The driven side of a robot servo needs a cover that closes the gear chamber, supports three shafts and bolts to the robot's link. Datum: output axis; z outward, y toward the short end; mm.
- Case below: face z 10, outline 24.4×45, y 12 to −33.
- Link: face z 14.75; M2.5 threads at x ±15, y 4.6, −12.4, −29.4, and x ±8.5, y −35.6. Pocket 36 wide, y 12.3 to −38.7.
- Bearing 13×3.5: y 0, inner face z 13.7; 350 N.
- Bronze inserts, 3.3 long from z 13.55, the last 0.9 tapering by 0.6 in diameter: 5.02 at y −12.75, 530 N; 4.02 at y −23.25, 200 N.
- Gears inside: 20 at y 0, to z 10.5; 17.8 at y −12.75, to z 13.5; at y −23.25 a 10.2 hub to z 10.5 and a 4.4 pinion to z 13.5.
- Dowels 2 at (10.3, 6.35), (−10.3, −27.35), to z 13.5.
- M2 screws at (±9.3, 9.25), (±9.3, −30.25), to z 13.25.
- Turning disc from z 18; its 8 hub starts at z 17.4.
- Torque 6.55 N·m; 1,500 a year.

Gear centres depend on this piece, so bearing, inserts and dowels all get their seats in the first of two milling set-ups. The material is aluminium 6061-T6, anodised, with seats and threads plugged.

The flange is 35.4 × 50.4 mm and 2 mm thick. That is short for an M2.5 thread, so pads behind the holes bring it to 3.4 mm, about seven turns. Open pockets between the pads save weight.

Over the gears the cover rises in two steps to z 17.75, 0.25 mm short of the disc. This height leaves a 0.55 mm lip over the bearing's outer ring, with an 11.6 mm opening for the hub, and 0.9 mm of metal above the insert seats.

Insert seats are reamed, with a narrower pilot running 0.6 mm further to the floor where the inserts stop. Dowel holes are 2.02 mm, a slip fit. The M2 threads are blind, 4 mm deep, so the screws engage 3.25 mm and nothing shows outside.

The part in CadQuery (millimetres):

```python
"""Front cover."""

import math
import cadquery as cq

BODY_L, BODY_W, BODY_D, BODY_R = 45, 24.4, 35.5, 2
TOP = 12  # output axis to the top face
BOTTOM = TOP - BODY_L
BODY_Y = TOP - BODY_L / 2
PANEL_Z = BODY_D / 2
SHELL_FRONT_Z = 10
EDGE = 0.2  # broken edges
LEAD = 0.3  # lead-in of seats
PITCH = {1.6: 0.35, 2: 0.4, 2.5: 0.45, 3: 0.5}
TAP_RUN_ON = 2  # pitches of drilled hole under a blind thread
REAM_STOCK, REAM_RUN_ON = 0.15, 0.6  # a blind reamed hole's pilot is so much narrower and deeper; the inserts' tapered ends pass its step
FLANGE_L, FLANGE_W, FLANGE_T, FLANGE_Z = 50.4, 35.4, 2, 14.75
FLANGE_CUT, FLANGE_R, FLANGE_EDGE = 5.5, 2.5, 0.1
PAD_W, PAD_T, PAD_R, PAD_CORNER_R = 4, 3.4, 2, 4
MOUNT_D, MOUNT_ROWS, MOUNT_PITCH, MOUNT_FIRST, MOUNT_END = 2.5, 30, 17, 4.6, 6.2
MOUNT_LEAD = 0.1  # chamfer of the tapped holes in the flange
SIDE_YS = [MOUNT_FIRST - i * MOUNT_PITCH for i in range(3)]
MOUNTS = [(s * MOUNT_ROWS / 2, y) for s in (1, -1) for y in SIDE_YS[::s]] + [(s * MOUNT_PITCH / 2, SIDE_YS[-1] - MOUNT_END) for s in (-1, 1)]
STEP_Z, STEP_R = 16.25, 2.5
PANEL_L, PANEL_W, PANEL_R = 41, 20.4, 1
CASE_SCREW_D = 2
CASE_THREAD_L = 4
CASE_SCREW_X, CASE_SCREW_Y = 9.3, 19.75
CASE_SCREWS = [(sx * CASE_SCREW_X, BODY_Y + sy * CASE_SCREW_Y) for sx, sy in ((1, 1), (-1, 1), (-1, -1), (1, -1))]
DOWEL_HOLE_D = 2.02
DOWEL_X, DOWEL_Y, DOWEL_HOLE_L = 10.3, 16.85, 3.8
DOWELS = [(s * DOWEL_X, BODY_Y + s * DOWEL_Y) for s in (1, -1)]
STAGES = [(0.3, (10, 0.45), (61, -0.92)), (0.3, (15, 0.6), (56, -1.07)), (0.3, (12, 0.4), (58, -0.4)), (0.5, (12, 0.5), (39, -0.5))]
MOTOR_CENTRES, OUTPUT_CENTRES = (module * (pinion[0] + wheel[0]) / 2 for module, pinion, wheel in STAGES[2:])
MIDDLE_Y = -OUTPUT_CENTRES  # gear pin
MOTOR_Y = MIDDLE_Y - MOTOR_CENTRES  # motor and second gear; their shifts bring the first two stages to this distance too
RING_PRESS = 0.005
INSERT_D, COVER_BUSH_D, INSERT_L, INSERT_PROUD = 5, 4, 3.3, 0.15  # bronze seats of gear pin and second pinion in the front cover
CHAMBER_R = 10.2
CHAMBER_END_R = 9
CHAMBER_END_Y = -22.85
CEILING_Z = 13.7
COVER_SEAT_Z = CEILING_Z - INSERT_PROUD + INSERT_L
BEARING_D = 13
BEARING_W = 3.5
BEARING_LIP_D = 11.6


def polar(r, a):
    return r * math.cos(a), r * math.sin(a)


def pilot_d(d):
    """The drill before a reamer."""
    return round(round(d * 20) / 20 - REAM_STOCK, 2)


def turned(points):
    """The solid of a closed (radius, z) profile."""
    return cq.Workplane("XZ").polyline(points).close().revolve(360, (0, 0, 0), (0, 1, 0))


def seat(d, mouth, floor, lead=LEAD):
    """The room of a flat-bottomed bore with a lead-in at its mouth."""
    way = math.copysign(1, floor - mouth)
    return turned([(0, mouth), (d / 2 + lead, mouth), (d / 2, mouth + way * lead), (d / 2, floor), (0, floor)])


def reamed(d, mouth, end, lead=LEAD):
    """The room of a blind reamed hole, with its pilot running on past it."""
    pilot, floor = pilot_d(d) / 2, end + REAM_RUN_ON
    return turned([(0, mouth), (d / 2 + lead, mouth), (d / 2, mouth + lead), (d / 2, end), (pilot, end), (pilot, floor), (0, floor)])


def countersink(d, mouth):
    """The room of a 90 degree cone that is d across at its mouth."""
    return turned([(0, mouth), (d / 2, mouth), (0, mouth + d / 2)])


def tapped(d, mouth, end):
    """The room of a blind thread, with the tap drill running on past it."""
    core = (d - PITCH[d]) / 2
    floor = end + TAP_RUN_ON * PITCH[d]
    return turned([(0, mouth), (d / 2, mouth), (d / 2, end), (core, end), (core, floor), (0, floor + core * math.tan(math.radians(20)))])


def oblong(width, length, radius, base, face, centre=(0, BODY_Y)):
    """A block with rounded corners, by default on the middle of the body."""
    return cq.Workplane("XY", origin=(*centre, base)).rect(width, length).extrude(face - base).edges("|Z").fillet(radius)


def flange_plate(base, face):
    """A rectangular plate with its corners cut at 45 degrees and rounded."""
    return (
        cq.Workplane("XY", origin=(0, TOP - FLANGE_L / 2, base))
        .rect(FLANGE_W, FLANGE_L)
        .extrude(face - base)
        .edges("|Z")
        .chamfer(FLANGE_CUT)
        .edges("|Z")
        .fillet(FLANGE_R)
    )


def flange_pockets():
    """The open pockets between the pads: centre, width, length, corner radius."""
    far = 10
    side, pockets = (BODY_W + far) / 2, [((0, BOTTOM - far / 2), MOUNT_PITCH - PAD_W, far, PAD_R)]
    for s in (1, -1):
        pockets += [((s * side, y - MOUNT_PITCH / 2), far, MOUNT_PITCH - PAD_W, PAD_R) for y in SIDE_YS[:2]]
        pockets += [((s * side, SIDE_YS[0] + (PAD_W + far) / 2), far, far, PAD_R)]
        pockets += [((s * (MOUNT_PITCH + PAD_W + far) / 2, SIDE_YS[2] - (PAD_W + far) / 2), far, far, PAD_CORNER_R)]
    return pockets


def chamber():
    """Two arcs and their tangents."""
    lean = math.asin((CHAMBER_R - CHAMBER_END_R) / -CHAMBER_END_Y)
    (x, y), (u, v) = polar(CHAMBER_R, -lean), polar(CHAMBER_END_R, -lean)
    return (
        cq.Workplane("XY", origin=(0, 0, SHELL_FRONT_Z))
        .moveTo(x, y)
        .threePointArc((0, CHAMBER_R), (-x, y))
        .lineTo(-u, CHAMBER_END_Y + v)
        .threePointArc((0, CHAMBER_END_Y - CHAMBER_END_R), (u, CHAMBER_END_Y + v))
        .close()
        .extrude(CEILING_Z - SHELL_FRONT_Z)
    )


def flange():
    """The cover's flange with its pads and tapped holes."""
    back, pad_face = FLANGE_Z - FLANGE_T, FLANGE_Z - PAD_T
    pads = flange_plate(pad_face, back)
    for centre, width, length, radius in flange_pockets():
        pads = pads.cut(oblong(width, length, radius, pad_face, back, centre))
    pads = pads.cut(cq.Workplane("XY", origin=(0, TOP, pad_face)).rect(FLANGE_W, 2 * BODY_R).extrude(back - pad_face))
    plate = flange_plate(back, FLANGE_Z).faces(">Z").edges().chamfer(FLANGE_EDGE).union(pads)
    hole = seat(MOUNT_D, FLANGE_Z, pad_face, MOUNT_LEAD)
    sink = countersink(MOUNT_D + 2 * MOUNT_LEAD, pad_face)
    for x, y in MOUNTS:
        plate = plate.cut(hole.translate((x, y, 0))).cut(sink.translate((x, y, 0)))
    return plate


def raised(width, length, radius, base, face):
    """A raised face with its edge broken."""
    return oblong(width, length, radius, base, face).faces(">Z").edges().chamfer(EDGE)


cover = (
    flange()
    .union(oblong(BODY_W, BODY_L, BODY_R, SHELL_FRONT_Z, FLANGE_Z - FLANGE_T))
    .union(raised(BODY_W, BODY_L, STEP_R, FLANGE_Z - FLANGE_T, STEP_Z))
    .union(raised(PANEL_W, PANEL_L, PANEL_R, STEP_Z, PANEL_Z))
    .cut(chamber())
    .cut(seat(BEARING_D - RING_PRESS, CEILING_Z, CEILING_Z + BEARING_W))
    .faces(">Z")
    .workplane(origin=(0, 0, 0))
    .hole(BEARING_LIP_D)
)
for y, d in ((MIDDLE_Y, INSERT_D), (MOTOR_Y, COVER_BUSH_D)):
    cover = cover.cut(reamed(d, CEILING_Z, COVER_SEAT_Z - REAM_RUN_ON).translate((0, y, 0)))
for x, y in DOWELS:
    cover = cover.cut(reamed(DOWEL_HOLE_D, SHELL_FRONT_Z, SHELL_FRONT_Z + DOWEL_HOLE_L).translate((x, y, 0)))
for x, y in CASE_SCREWS:
    cover = cover.cut(tapped(CASE_SCREW_D, SHELL_FRONT_Z, SHELL_FRONT_Z + CASE_THREAD_L).translate((x, y, 0)))

result = cover
```
